A cover is needed for the Hall sensors at the back of a square motor. It also carries the signal cable's outlet. Millimetres; z runs rearward from its mouth, x and y from the shaft axis.
- Rear bracket: spigot 55.97 across, 1.6 long. Outline at the mouth: 60 cross with 40 arms, corners cut at 30.4 from the axis.
- M3 × 30 screws from behind at (-17, 26.2) and each quarter turn, heads 5.5 × 3 on 0.45 washers, 7 into the bracket; heads may not stand out.
- Inside: circuit board to radius 24.5, z 5; spinning ring to radius 10, z 16; leads looping to z 22.
- Hood on the +y flat: M2.5 screws at x ±11.75, z 19, 5 deep. Grommet foot 9 wide, 1.2 deep, z 11.2 to 15; a 5 mm cable enters behind it.
- Overall length up to 40.
- Indoors, up to 100 °C, hand tugs on the cable.
- 20,000 a year.

The leads reach 22 mm, so the inside is 23.5 mm deep and the cap 26 mm long. I die-cast it in A380: a deep thin box with bosses, needing little machining.

The inside follows the cross-shaped outline with walls of about 2.5 mm just behind the register, and 2° of draft lets the core out. The mouth is turned to 56 mm for 2 mm, with a lead-in, to fit over the spigot.

Screw seats lie 3.5 mm below the rear face. Head and washer take 3.45 mm, so nothing stands out. The recesses open to the side, which spares a thin wall round each head. Tapered bosses inside carry the clearance holes.

A 2.5 mm wall is too thin for the hood's screws. Two pads inside make it 5.3 mm thick at the screws, enough for 5 mm of thread. A single slide forms the grommet's seat and the 6.8 mm wide window behind it.

CAD program (CadQuery, mm):

```python
"""Rear cap."""

from math import cos, radians, sin, sqrt, tan
import cadquery as cq

FRAME = 60
ARM = 40
WAIST = 30.4  # axis to the flat at the root of each relief
ARM_R = 3
DRAFT = 0.6  # outside walls of the die castings
CORE_DRAFT = 2  # inside walls
WALL = 2.5
CAST_R = 1  # inside corners
CAP_L = 26
SCREW_ACROSS = 17
SCREW_OUT = 26.2
M2_5 = 2.5
M3_CLEAR = 3.4
RECESS_W = 7.2
CAP_RECESS_DEPTH = 3.5
RECESS_R = 2.5
CAP_EDGE_R = 0.8
REGISTER_D = 56  # H7
CAP_REGISTER_L = 2
LEAD_IN = 0.4
HOOD_L = 15.5
HOOD_SETBACK = 0.5  # from the rear end of the casting that it stands on
HOOD_SCREW_PITCH = 23.5
HOOD_SCREW_Z = 9
HOOD_THREAD_L = 9
SEAT_W = 9  # the grommet's floor, sunk into the casting
SEAT_Z = (1, 5)  # behind the hood's front
HALL_SEAT_DEPTH = 1.2
WINDOW_W = 6.8
WINDOW_END = 13  # behind the hood's front
HOOD_PAD = (5.4, 5.7, 8)  # screw pad inside the cap: wide, thick, long


def polar(r, angle):
    return r * cos(radians(angle)), r * sin(radians(angle))


def turned(x, y, angle):
    c, s = polar(1, angle)
    return x * c - y * s, x * s + y * c


def slope(angle):
    return tan(radians(angle))


QUARTERS = (0, 90, 180, 270)
CAP_SCREWS = [turned(-SCREW_ACROSS, SCREW_OUT, a) for a in QUARTERS]
HOOD_SCREWS = [(side * HOOD_SCREW_PITCH / 2, HOOD_SCREW_Z) for side in (-1, 1)]


def hood_seat(length):
    """A hood's place on the drafted top of a casting of that length."""
    front = length - HOOD_SETBACK - HOOD_L
    return cq.Location((0, FRAME / 2 - front * slope(DRAFT), front), (1, 0, 0), DRAFT)


def hood_screw_places(seat, height=0):
    return [seat * cq.Location((x, height, z), (1, 0, 0), -90) for x, z in HOOD_SCREWS]


def section_corners(inset=0, waist=WAIST):
    half, arm = FRAME / 2 - inset, ARM / 2 - inset
    root = waist * sqrt(2) - arm
    return [turned(x, y, a) for a in QUARTERS for x, y in ((half, arm), (root, arm), (arm, root), (arm, half))]


def body_section(inset=0, waist=WAIST, radius=ARM_R):
    return [(point, radius) for point in section_corners(inset, waist)]


def rounded_rectangle(width, height, radius, x=0, y=0):
    signs = ((1, 1), (-1, 1), (-1, -1), (1, -1))
    return [((x + i * width / 2, y + j * height / 2), radius) for i, j in signs]


def outline(section, z, inset=0):
    """The wire of a section at that height, moved inwards by inset.

    A section lists its corners counterclockwise, each as (point, radius).
    """
    points = [cq.Vector(*point) for point, _ in section]
    lift = cq.Vector(0, 0, z)
    arcs = []
    for i, (_, radius) in enumerate(section):
        corner = points[i]
        back = (points[i - 1] - corner).normalized()
        ahead = (points[(i + 1) % len(points)] - corner).normalized()
        middle = (back + ahead).normalized()
        half = back.getAngle(ahead) / 2
        centre = corner + middle * (radius / sin(half))
        reach = radius / tan(half)
        convex = ahead.cross(back).z > 0
        scale = (radius - inset if convex else radius + inset) / radius
        rays = (corner + back * reach - centre, middle * -radius, corner + ahead * reach - centre)
        arcs.append([centre + ray * scale + lift for ray in rays])
    edges = []
    for i, arc in enumerate(arcs):
        edges.append(cq.Edge.makeLine(arcs[i - 1][2], arc[0]))
        edges.append(cq.Edge.makeThreePointArc(*arc))
    return cq.Wire.assembleEdges(edges)


def drafted(section, z, length, angle=DRAFT):
    """The section drawn out from that height along z, narrowing by the draft angle."""
    ends = [outline(section, z), outline(section, z + length, abs(length) * slope(angle))]
    return cq.Workplane(obj=cq.Solid.makeLoft(ends, True))


def cable_window(length, seat_depth, seat_start, reach=1):
    """Under the hood of a casting of that length: a seat that the grommet stands on, and the window behind it. Both are drawn out past the top by reach."""
    top = hood_seat(length)
    window = cq.Workplane("XY")
    for width, start, end, depth in ((SEAT_W, seat_start, SEAT_Z[1], seat_depth), (WINDOW_W, SEAT_Z[1], WINDOW_END, 2 * WALL)):
        place = top * cq.Location((0, -depth, (start + end) / 2), (1, 0, 0), -90)
        opening = drafted(rounded_rectangle(width, end - start, 0.6), 0, depth + reach, -CORE_DRAFT)
        window = window.add(opening.val().moved(place))
    return window.combine()


def cap_end_section():
    """The body section with one corner of each arm taken off for a screw head."""
    clear = RECESS_W / 2 - CAP_L * slope(DRAFT) / 2
    across, out, diagonal = SCREW_ACROSS - clear, SCREW_OUT - clear, WAIST * sqrt(2)
    corners = [((FRAME / 2, across), RECESS_R), ((out, across), clear), ((out, diagonal - out), 1.5),
               ((ARM / 2, diagonal - ARM / 2), ARM_R), ((ARM / 2, FRAME / 2), ARM_R)]
    return [(turned(*point, a), radius) for a in QUARTERS for point, radius in corners]


def cap_room():
    """It follows the outside, round the screw bosses and the pads for the hood's screws."""
    lean, floor = slope(CORE_DRAFT), CAP_L - WALL
    room = drafted(body_section(WALL, FRAME / 2 - WALL, 2.2), 0, floor, CORE_DRAFT)
    room = room.faces(">Z").edges().fillet(CAST_R)
    for radius, length in ((RECESS_W / 2 + lean * floor, floor), (RECESS_W / 2 + WALL, CAP_RECESS_DEPTH)):
        for x, y in CAP_SCREWS:
            room = room.cut(cq.Workplane(obj=cq.Solid.makeCone(radius - lean * length, radius, length, cq.Vector(x, y, floor - length))))
    for x, _ in HOOD_SCREWS:
        pad = rounded_rectangle(HOOD_PAD[0], 2 * HOOD_PAD[1], 1.5, x, FRAME / 2)
        room = room.cut(drafted(pad, floor, -HOOD_PAD[2], CORE_DRAFT))
    return room


def hall_window():
    return cable_window(CAP_L, HALL_SEAT_DEPTH, SEAT_Z[0])


def cap_casting():
    """The cap before its register and holes; z = 0 is its mouth."""
    return (
        drafted(cap_end_section(), 0, CAP_L)
        .faces(">Z").edges().fillet(CAP_EDGE_R)
        .union(drafted(body_section(), 0, CAP_L - CAP_RECESS_DEPTH))
        .cut(cap_room())
        .cut(hall_window())
    )


register = (
    cq.Workplane("XZ")
    .polyline([(0, 0), (REGISTER_D / 2 + LEAD_IN, 0), (REGISTER_D / 2, LEAD_IN), (REGISTER_D / 2, CAP_REGISTER_L), (0, CAP_REGISTER_L)])
    .close()
    .revolve(360, (0, 0, 0), (0, 1, 0))
)
cap = cap_casting().cut(register)
cap = cap.cut(cq.Workplane("XY").pushPoints(CAP_SCREWS).circle(M3_CLEAR / 2).extrude(CAP_L))
for place in hood_screw_places(hood_seat(CAP_L)):
    thread = cq.Workplane("XY").circle(M2_5 / 2).extrude(HOOD_THREAD_L, both=True)
    cap = cap.cut(cq.Workplane(obj=thread.val().moved(place)))

result = cap
```
